A motor shaft's rear bearing must not creep out of its seat, since an optical encoder is set from it. Design the piece that holds it in.

Use the outer ring's rear face as z = 0, z rearward, on the shaft axis.
- Outer ring: 26 mm across; its flat face runs from radius 10.7 to 12.7. Seal and inner ring inside that must stay free.
- The bracket's floor lies at z = −0.2 all round.
- It has three M2.5 threads at radius 16.7, at 30°, 150° and 270°.
- Encoder support: a wall from radius 20.2 outward, and three posts, 5.8 mm across, at radius 17.8, at 90°, 210° and 330°.
- A turning flange, 20 mm across, starts at z = 4.5.

The shaft pushes rearward with up to 161 N. It is about 100 °C, with bare optics close by. 60,000 a year.

A flat plate does this, blanked and pierced in one stroke and tumbled to take off the burrs. Stainless 304 needs no plating, so nothing flakes or rusts beside the optics.

The 22 mm bore covers the outer ring's face from radius 11 outward and leaves the seal free. The body is 29 mm across and passes the posts by 0.4 mm. Three ears, 6.6 mm wide and blended in with 2 mm radii, reach out between the posts to the screws. Fully round ends would stop at radius 20. That is 0.2 mm from the support's wall, and the 2.9 mm screw holes let the plate shift by as much, so an ear could touch it. The ears' ends are therefore trimmed to radius 19.7, which leaves 0.3 mm even when the plate has shifted. The screw heads, which reach radius 19.2, or 19.4 with the shift, still lie wholly on the ears.

The plate rests on the bearing alone, 0.2 mm above the floor, so it always clamps. It is 1.2 mm thick. Under 161 N each ear carries 54 N, about 2.4 mm from the screw head's edge; that is 130 N mm on a 6.6 × 1.2 mm section, or 82 MPa. Screw tension is the harder load: the ears hang free, so all of it bends them. A usual 0.3 N m would pull each screw to about 600 N and bend the ears far past yield. So the screws are set to 0.07 N m, which gives about 140 N each, well over the 54 N needed, and 210 MPa in the ears. Annealed 304 yields at about that, so the sheet is ordered quarter hard, which yields at 515 MPa.

The model, in CadQuery:

```python
"""Bearing retainer, of stainless 304 sheet, quarter hard. Its M2.5 screws are set to 0.07 N m."""

import math
import cadquery as cq

SCREW_HOLE = 2.9
RETAINER_T, RETAINER_BORE, RETAINER_D, RETAINER_EAR_D = 1.2, 22, 29, 6.6
RETAINER_SCREW_R = 16.7
RETAINER_SCREW_ANGLE = 30
RETAINER_TIP_R = 19.7  # the ears' ends clear the support's wall, however the plate shifts on its screws


def polar(radius, angle):
    return radius * math.cos(math.radians(angle)), radius * math.sin(math.radians(angle))


def around(point, count):
    """A point, repeated evenly round the axis."""
    radius, angle = math.hypot(*point), math.degrees(math.atan2(point[1], point[0]))
    return [polar(radius, angle + 360 * k / count) for k in range(count)]


RETAINER_SCREWS = around(polar(RETAINER_SCREW_R, RETAINER_SCREW_ANGLE), 3)


def in_ear_corner(edge):
    """Whether an upright edge lies where an ear meets the ring."""
    x, y, _ = edge.Center().toTuple()
    return (
        min(math.dist((x, y), p) for p in RETAINER_SCREWS) < RETAINER_EAR_D
        and math.hypot(x, y) < RETAINER_D / 2 + 0.01
    )


retainer = (
    cq.Workplane("XY")
    .circle(RETAINER_D / 2)
    .extrude(RETAINER_T)
    .pushPoints(RETAINER_SCREWS)
    .circle(RETAINER_EAR_D / 2)
    .extrude(RETAINER_T)
    .edges("|Z")
    .filter(in_ear_corner)
    .fillet(2)
    .intersect(cq.Workplane("XY").circle(RETAINER_TIP_R).extrude(RETAINER_T))
    .faces(">Z")
    .workplane(origin=(0, 0, 0))
    .hole(RETAINER_BORE)
    .pushPoints(RETAINER_SCREWS)
    .hole(SCREW_HOLE)
)

result = retainer
```
